The camera head of a pipe crawler is rotated by a small gearmotor, and this gear, 150 a year, joins the two so that a knock slips at 1.2 N m instead of breaking teeth. It sits loose on a 12 mm shaft behind a bearing; the bearing's rear face is zero. The bearing's inner ring turns with the shaft and is flat from 20.8 to 27.2 mm diameter; the outer ring, from 28.2 mm, stands still. A disc spring, 25 mm outside, presses on the gear's far face at 5.5 mm with about 410 N. The driving pinion has 17 teeth of module 0.6, lies 18.3 mm from the axis, and its teeth run from 2.1 to 5.5 mm; it can float 0.15 mm toward the bearing and 0.3 mm away. A fixed bore of 30 mm surrounds the gear, open at the pinion. It runs dry in nitrogen at under 10 rpm.

At 18.3 mm from a 17-tooth pinion, module 0.6 gives 44 teeth, 27.6 mm over the tips, which clears the 30 mm bore.

The gear is also the clutch's friction disc. Brass slides on the hard bearing ring and the steel spring without seizing, and it hobs easily. A 23 mm hub, 1.7 mm high, touches only the turning inner ring: 410 N on the band from 20.8 to 23 mm is 5.4 MPa. The hub also holds the teeth off the bearing, because the pinion beside it hangs over the fixed outer ring.

The toothed part is 3.8 mm wide, 0.4 mm more than the pinion, all of it on the bearing's side. The pinion's float of 0.15 mm toward the bearing costs no contact; its 0.3 mm the other way leaves 3.1 of 3.4 mm, since both sets of teeth end at 5.5 mm. At slip a tooth carries 1.2 / 0.0132 = 91 N, about 115 MPa at its root, or 126 MPa on those 3.1 mm, within what this brass bears. The bore is a plain 12 mm with no key, since friction alone drives.

The part in FreeCAD (millimetres):

```python
"""Collar gear. The bearing's rear face, zero in the brief, is at z = 89 here; +z points away from the bearing."""

import math
import FreeCAD as App
import Part
from FreeCAD import Vector

HEAD_MODULE = 0.6
ROTATE_TEETH = 44
HEAD_BACKLASH = 0.06
NECK_BEARING_Z = 81
BEARING_END = NECK_BEARING_Z + 8
COLLAR_Z = BEARING_END
COLLAR_FACE_Z = 90.7
COLLAR_END = 94.5
COLLAR_BORE = 12


def polar(r, angle, z):
    return Vector(r * math.cos(angle), r * math.sin(angle), z)


def flank_angle(module, teeth, backlash, r):
    """Half the angle of a 20 degree involute tooth at radius r."""
    pressure, pitch_r = math.radians(20), module * teeth / 2
    roll = math.acos(min(1, pitch_r * math.cos(pressure) / r))
    return (math.pi * module / 2 - backlash) / (2 * pitch_r) + math.tan(pressure) - pressure - math.tan(roll) + roll


def gear_outline(module, teeth, backlash, z):
    """Involute teeth, the first on +x."""
    pitch_r = module * teeth / 2
    top, root = pitch_r + module, pitch_r - 1.25 * module
    low = max(pitch_r * math.cos(math.radians(20)), root + 0.3 * module)
    flank = [(r, flank_angle(module, teeth, backlash, r)) for r in (low, (2 * low + top) / 3, top)]
    foot, step = flank[0][1] + 0.12 * module / root, 2 * math.pi / teeth
    outline = []
    for a in (k * step for k in range(teeth)):
        outline += [
            Part.LineSegment(polar(root, a - foot, z), polar(low, a - flank[0][1], z)),
            Part.Arc(*[polar(r, a - half, z) for r, half in flank]),
            Part.Arc(polar(top, a - flank[2][1], z), polar(top, a, z), polar(top, a + flank[2][1], z)),
            Part.Arc(*[polar(r, a + half, z) for r, half in flank[::-1]]),
            Part.LineSegment(polar(low, a + flank[0][1], z), polar(root, a + foot, z)),
            Part.LineSegment(polar(root, a + foot, z), polar(root, a + step - foot, z)),
        ]
    return Part.Face(Part.Wire([curve.toShape() for curve in outline]))


outline = gear_outline(HEAD_MODULE, ROTATE_TEETH, HEAD_BACKLASH, COLLAR_FACE_Z)
gear = outline.extrude(Vector(0, 0, COLLAR_END - COLLAR_FACE_Z))
collar = Part.makeCylinder(23 / 2, COLLAR_FACE_Z - COLLAR_Z, Vector(0, 0, COLLAR_Z))
bore = Part.makeCylinder(COLLAR_BORE / 2, COLLAR_END - COLLAR_Z + 2, Vector(0, 0, COLLAR_Z - 1))

result = gear.fuse(collar).cut(bore).removeSplitter()
Part.show(result)
```
